- Carries a microscope's side-tilt unit on the output of its fore-and-aft tilt gear.
- Datum: gear axis, z = 0 on the output's face, x toward the tilt unit.
- Gear output: 45 across, eight M3 threads 4.5 deep on a 34 circle, the first on +x. A shaft 18 across stands 1 proud.
- Tilt unit: a flat seat parallel to the output, x 48 to 109, y -29 to 29, at most 25 from it. M6 threads at (76, -16), (98, -14) and (98, 14), and a sliding hole for a 6 mm dowel at (66, 12).
- A 5 mm stop pin at radius 42, 20 degrees below +x, must reach 5.5 behind z = 0 into a groove.
- The arm swings over the gear's fixed case, 54 across and 1 behind z = 0, and over the yoke, 2 behind it. Nothing but the pin may stand out on that side.
- Load: 16 kg hanging about 130 to the side; drive torque up to 28 N m.
- 120 a year. Disinfectant.

The weight twists this part more than it bends it: 16 x 9.81 x 0.13 = 20 N m. A solid bar, 58 mm wide and 18 thick, keeps the stress under 10 MPa and is simple to mill from aluminium in two set-ups.

It is round about the gear and square at the other end, which finishes flush with the tilt unit at x = 109. The M3 heads are sunk 10 mm from the far side, so a 12 mm screw passes 8 mm of metal and enters the gear by 4 of its 4.5 mm. At 28 N m each of the eight carries about 206 N sideways.

The M6 heads sink 7 mm into the gear's side and leave 11 mm under them. A pressed dowel keeps the unit from sliding. A recess 20 across and 3 deep clears the gear's shaft, and the stop pin's hole is 10.5 deep for a 16 mm pin.

The model, in OpenSCAD:

```openscad
// Inner arm, from the fore-and-aft tilt gear's output back to the side-tilt unit. The output's face is at z = 19 here, not at the brief's z = 0.

$fn = 96;
eps = 0.01;

TILT_X = 42;
DRAG_PIN_HOLE = 4.97;
GEAR_FRONT = 17;
GEAR_BACK = -44;
GEAR_OUT = 19;
GEAR_OUT_PCD = 34;
TILT_STOP_R = 42;
TILT_STOP_ANGLE = -20;
TILT_STOP_DEPTH = 4;
// from the gear's axis
ARM_T = 18;
ARM_SCREWS = [[76, -16], [98, -14], [98, 14]];
ARM_DOWEL = [66, 12];
DOWEL_HOLE_6 = 5.97;  // tight
BODY_X = [-83, 88];
CLEAR_3 = 3.4;
CLEAR_6 = 6.6;
COUNTERBORE_3 = 6.5;
COUNTERBORE_6 = 11;

function polar(r, angle) = [r * cos(angle), r * sin(angle)];

function ring(pcd, count) = [for (k = [0 : count - 1]) polar(pcd / 2, 360 * k / count)];

// Holes from points of the arm's top face (out = 1) or bottom face (out = -1).
module holes(points, out, d, depth) {
    z = out > 0 ? GEAR_OUT + ARM_T - depth : GEAR_OUT - eps;
    for (p = points)
        translate([p[0], p[1], z])
            cylinder(d = d, h = depth + eps);
}

module counterbored(points, out, clear, counterbore, depth, sink) {
    holes(points, out, clear, depth);
    holes(points, out, counterbore, sink);
}

OUTPUT_SCREWS = ring(GEAR_OUT_PCD, 8);
J6_X = BODY_X[1] + GEAR_OUT;  // the seat of the side tilt's gear, from an origin 42 before this gear's axis
STOP_PIN_IN = 16 - (GEAR_OUT - GEAR_FRONT) - TILT_STOP_DEPTH + 0.5;  // how deep a stop pin of 16 stands in its hole

end = J6_X - GEAR_BACK - TILT_X;

module outline() {
    hull() {
        circle(r = 29, $fn = 192);
        for (y = [-23, 23])
            translate([end - 6, y]) circle(r = 6);
    }
}

difference() {
    translate([0, 0, GEAR_OUT]) linear_extrude(ARM_T) outline();
    counterbored(OUTPUT_SCREWS, 1, CLEAR_3, COUNTERBORE_3, ARM_T + eps, 10);
    holes([[0, 0]], -1, 20, 3);
    counterbored(ARM_SCREWS, -1, CLEAR_6, COUNTERBORE_6, ARM_T + eps, 7);
    holes([ARM_DOWEL], 1, DOWEL_HOLE_6, 10);
    holes([polar(TILT_STOP_R, TILT_STOP_ANGLE)], -1, DRAG_PIN_HOLE, STOP_PIN_IN);
}
```
